Between the two mains windings of a choke, an insulating barrier must keep at least 3 mm of path through air and along surfaces at 250 V AC. Take the centre of the core's window as datum, with x along the window's axis and z up. The coated window is 25.6 mm high, strays 1% in firing, and runs from x = -3.95 to 3.95 mm. The coils face each other at y = ±1.5 mm and reach x = ±6.3 mm. Their highest wires are 2.1 mm thick, centred at y = ±2.55 and z = 11.2 mm. The barrier goes in from the front after winding and must stop against the core's front face, which is flat from 14.5 to 16.5 mm above and below the centre. The base's top is at z = -18.2 mm, with a through slot from x = 3.65 to 7.25 mm, 3.0 mm wide, to lock it. The base goes on after the barrier, from below. It sees 125 °C. Room ends at x = ±12.5 and z = 22 mm. Yearly need: 200,000.

Flat glass-epoxy laminate insulates at 125 °C and can be routed to any outline, so the part is a T lying on its side, cut from 2.4 mm panel. That thickness leaves 0.3 mm to each coil.

The tongue is 25.0 mm high, 0.6 mm less than the window, so a core fired 1% small still takes it. Over its top end the path between the wires is 2 x (1.87 - 1.05) + 2.4 = 4.0 mm. The tongue runs to x = ±6.95 mm, 3 mm proud of the core and past the turns.

The head is 3 mm wide and 36.5 mm long. Its shoulders meet the flat of both yokes, and its foot enters the slot by 1 mm, so the tongue can't slide back out. The inside corners have a 1.2 mm radius, which suits the cutter and clears the core's rounded edge.

The part in CadQuery (millimetres):

```python
"""Divider. A T: the tongue parts the windings in the window, the head's shoulders stop on the core, and the base locks its foot.

Drawn flat: X is the brief's x, Y is its z, and Z runs through the thickness from one face, so the brief's y = 0 lies at Z = 1.2.
"""

import cadquery as cq

PIN_LENGTH = 3
BASE_T = 1.6
DECK = PIN_LENGTH + BASE_T
CORE_H = 36
CORE_D = 7.5
COAT = 0.2
WINDOW_H = 26
CORE_Z, CORE_FACE = DECK + COAT + CORE_H / 2, CORE_D / 2 + COAT
DIVIDER_T, DIVIDER_PROUD, DIVIDER_R = 2.4, 3, 0.5
DIVIDER_TOP = 17.3  # above the middle of the core
TONGUE_PLAY, TONGUE_R = 0.6, 1.2  # play in the coated window, which strays 1% in firing
TONGUE_H = WINDOW_H - 2 * COAT - TONGUE_PLAY
HEAD_X = CORE_FACE + DIVIDER_PROUD / 2
SLOT_ENTRY = 1
HEAD_H = DIVIDER_TOP + CORE_Z - DECK + SLOT_ENTRY

head = (
    cq.Workplane("XY")
    .center(HEAD_X, DIVIDER_TOP - HEAD_H / 2)
    .rect(DIVIDER_PROUD, HEAD_H)
    .extrude(DIVIDER_T)
)

divider = (
    cq.Workplane("XY")
    .rect(2 * (CORE_FACE + DIVIDER_PROUD), TONGUE_H)
    .extrude(DIVIDER_T)
    .union(head)
    .edges("|Z")
    .filter(lambda e: abs(e.Center().y) < WINDOW_H / 2)
    .fillet(TONGUE_R)
    .edges("|Z")
    .filter(lambda e: e.Center().x > HEAD_X or e.Center().y < -CORE_H / 2)
    .fillet(DIVIDER_R)
)

result = divider
```
